- Fixes the elbow's bearing saddle to the end of a rover's upper arm tube.
- Datum: elbow axis, measured back along the tube.
- Saddle: flat foot at 23 mm, 34 x 22 mm, with an 8 mm centring hole 3 mm deep and four M3 threads at 8 mm in the arm's plane and 5 mm across it, 6 mm deep.
- Tube: 28.6 mm outside, 1.6 mm wall, ending at 26 mm. Its end is bored to 25.8 mm for 18 mm; below that it is 25.4 mm. Holes may be drilled through its sides.
- The elbow motor can load the joint with 6.2 N m in the arm's plane.
- No lead passes through this end.
- The saddle must come off again for repair. One a year.

The tube's wall is too thin to hold a saddle by itself, so a solid plug fills its end. It is turned from 6061 bar.

A 17 mm spigot, 25.76 mm across, slides into the bored end. A 30 mm collar, 3 mm thick, covers the tube's edge and fills the gap to the saddle's foot. An 8 mm boss, 2 mm high, centres the saddle.

No key reaches the saddle's screws from outside, so they run through the plug from its inner end. M3 x 25 screws in 20 mm of plug leave 5 mm for the saddle's threads. Plug and saddle are screwed up on the bench and then slid into the tube. The 6.2 N m pulls the outer screws with only about 125 N each.

A cross hole, threaded M3 and 11 mm from the tube's end, takes a screw from each side. It runs between the long screws, with almost 5 mm to spare.

The model, in build123d:

```python
"""Elbow plug. z runs along the tube from the shoulder's axis toward the elbow's, which lies at z = 286; x lies in the arm's plane."""

import math
from build123d import *

DOWN = (0, 0, -1)
RIGHT = (0, -1, 0)
CLEAR = {2: 2.4, 2.5: 2.9, 3: 3.4, 4: 4.5}  # ISO 273, medium
LEAD_IN = 0.3
SLIP = 0.02
RUN = 0.04
UPPER_ARM_L = 286
SADDLE_FOOT = 23
PILOT_D = 8
ELBOW_SCREWS = [(x, y) for x in (-8, 8) for y in (-5, 5)]
PLUG_SCREW = 11
UPPER_D = 28.6
PLUG_L = 17
UPPER_SEAT = 25.8
UPPER_TUBE = (36, 260)


def outline(*corners):
    """A face through (u, v) corners; a third number rounds the corner by that radius, or chamfers it if negative."""
    spots, edges = [], []
    for before, here, after in zip(corners[-1:] + corners[:-1], corners, corners[1:] + corners[:1]):
        p, size = Vector(*here[:2]), here[2] if len(here) > 2 else 0
        a, b = (Vector(*before[:2]) - p).normalized(), (Vector(*after[:2]) - p).normalized()
        half = math.radians(a.get_angle(b)) / 2
        back = size / math.tan(half) if size > 0 else -size
        spots.append((p + a * back, p + (a + b).normalized() * (size / math.sin(half) - size) if size > 0 else None, p + b * back))
    for (start, middle, end), following in zip(spots, spots[1:] + spots[:1]):
        if (end - start).length > 1e-6:
            edges.append(Edge.make_line(start, end) if middle is None else Edge.make_three_point_arc(start, middle, end))
        if (following[0] - end).length > 1e-6:
            edges.append(Edge.make_line(end, following[0]))
    face = Face(Wire(edges))
    return face if face.normal_at().Z > 0 else -face


def half_section(*corners):
    """The half section of a round piece from (diameter, z) corners, ready to revolve about z."""
    return Plane.XZ * outline(*[(c[0] / 2, *c[1:]) for c in corners])


def drill(points, way, d, depth, blind=False, sink=0):
    """Holes from the points along the way; a blind one ends in the drill's point, and sink is a 90 degree countersink's diameter."""
    mouth = [(sink, 0), (d, (sink - d) / 2)] if sink else [(d, 0)]
    cutter = Solid.revolve(half_section((0, 0), *mouth, (d, depth), (0, depth + 0.3 * d * blind)), 360, Axis.Z)
    add([Plane(origin=p, z_dir=way) * cutter for p in points], mode=Mode.SUBTRACT)


def on_z(z, points):
    return [(u, v, z) for u, v in points]


spigot, top, seat = UPPER_SEAT - RUN, UPPER_ARM_L - SADDLE_FOOT, UPPER_TUBE[1]
with BuildPart() as part:
    revolve(half_section((0, seat - PLUG_L), (spigot, seat - PLUG_L, -LEAD_IN), (spigot, seat), (UPPER_D + 1.4, seat), (UPPER_D + 1.4, top, -0.5), (PILOT_D - SLIP, top), (PILOT_D - SLIP, top + 2, -0.5), (0, top + 2)), Axis.Z)
    drill(on_z(top, ELBOW_SCREWS), DOWN, CLEAR[3], top - seat + PLUG_L)
    drill([(0, UPPER_D / 2, seat - PLUG_SCREW)], RIGHT, 3, UPPER_D)

result = part.part
```
